Between the base plate and the deck of a small indoor robot, six supports hold a gap of 167 mm and carry the deck with its load. At the upper end an M5 stud, fixed in the deck and unable to turn, stands out 9 mm; at the lower end an M5 screw reaches 9 mm past the plate. Allow 100 N on any one of them, pushing or pulling, tie-on points for thin leads along the side, and 120 pieces a year.

The gap sets the length, and the ends must be square to hold two plates parallel, so this is a turned part: 12 mm drawn 6061 bar, faced to 167 mm.

Both ends are tapped M5, 12 mm deep. The stud and the screw each enter 9 mm, so neither bottoms before the faces meet. A 12 mm bar leaves 3.5 mm of wall round the thread, and its round side does not cut the leads tied to it.

Because the stud cannot turn, the pillar must. A 4 mm cross hole at mid-length takes a bar to tighten it, which saves milling spanner flats. That hole is also the weakest section: about 113 - 12 × 4 = 65 mm² remains, so 100 N causes 1.5 MPa. The end edges have 0.5 mm chamfers.

The model, in build123d:

```python
"""Pillar."""

from build123d import *

PLATE = 3
PITCH = {3: 0.5, 4: 0.7, 5: 0.8, 8: 1.25, 10: 1.5}
LEAD_IN = 0.5
CHASSIS_Z, DECK_Z = 35, 205
CHASSIS_TOP = CHASSIS_Z + PLATE
PILLAR_D, PILLAR_L, PILLAR_THREAD, TOMMY_HOLE = 12, DECK_Z - CHASSIS_TOP, 12, 4
UP = (Align.CENTER, Align.CENTER, Align.MIN)
DOWN = (Align.CENTER, Align.CENTER, Align.MAX)
FLIP = Rot(180, 0, 0)


def tap_drill_depth(d, depth):
    return depth + 3 * PITCH[d]


def tapped(d, depth):
    """A blind tapped hole down from each of the open locations."""
    Cylinder(d / 2, depth, align=DOWN, mode=Mode.SUBTRACT)
    Cylinder((d - PITCH[d]) / 2, tap_drill_depth(d, depth), align=DOWN, mode=Mode.SUBTRACT)


with BuildPart() as pillar:
    Cylinder(PILLAR_D / 2, PILLAR_L, align=UP)
    chamfer(pillar.edges().filter_by(GeomType.CIRCLE), LEAD_IN)
    with Locations(Pos(0, 0, PILLAR_L), FLIP):
        tapped(5, PILLAR_THREAD)
    with Locations(Pos(0, 0, PILLAR_L / 2) * Rot(0, 90, 0)):  # a bar turns it tight on the deck's stud
        Cylinder(TOMMY_HOLE / 2, 2 * PILLAR_D, mode=Mode.SUBTRACT)

result = pillar.part
```
